We need the member that ties the front third of a small vehicle's welded base frame together. Measure from its middle, x across the vehicle.

- Two side rails run past its ends, inner faces at x = ±275.
- Two rails from the front butt against it at x = ±95, and two from the rear at x = ±179.
- A post stands on it at each x = ±250, and a floor sheet lies on top.

All these members are 30 mm square, and the base members lie with tops and undersides level. The front rails bring in the steering wheel's load: up to 480 N each, both up or both down. The posts add about 100 N each. The frame works in warm, wet air with acid splashes. We build 20 a year.

The neighbours are 30 mm square and flush, so a 30 × 30 tube gives every joint a full face to weld on. It is S235, sawn square to 550 mm to fit between the side rails.

For strength I treat it as held only at its ends. Each front rail's 480 N acts 180 mm from the end, which gives 86 N m. With a 2 mm wall the section modulus is about 1,860 mm³, so the stress is 46 MPa against a yield of 235 MPa. The wall is set by easy welding more than by strength.

Once both ends are welded to the side rails the tube is closed, and hot air would blow through the last weld. A 3 mm vent in the middle of the underside lets it out. It faces down, so splashes do not collect in it.

CAD program (FreeCAD, mm):

```python
"""Cross bar. x counts from its middle, y rearward from its front face, z up from its underside."""

import FreeCAD as App
import Part
from FreeCAD import Vector

TUBE = (30, 2, 3)  # square tube: side, wall, corner radius
BAR = TUBE[0]
VENT_HOLE = 3
HALF = 305


def rounded_bar(length, side, radius, inset):
    """Square bar along x with rounded long edges, set in from y = 0 and z = 0."""
    bar = Part.makeBox(length, side, side, Vector(-length / 2, inset, inset))
    long_edges = [e for e in bar.Edges if abs(e.Length - length) < 1e-6]
    return bar.makeFillet(radius, long_edges)


length = 2 * (HALF - BAR)
section = TUBE
vent = 0

side, wall, radius = section
tube = rounded_bar(length, side, radius, 0)
tube = tube.cut(rounded_bar(length, side - 2 * wall, radius - wall, wall))
tube = tube.cut(Part.makeCylinder(VENT_HOLE / 2, side, Vector(vent, side / 2, -side / 2)))

result = tube
Part.show(result)
```
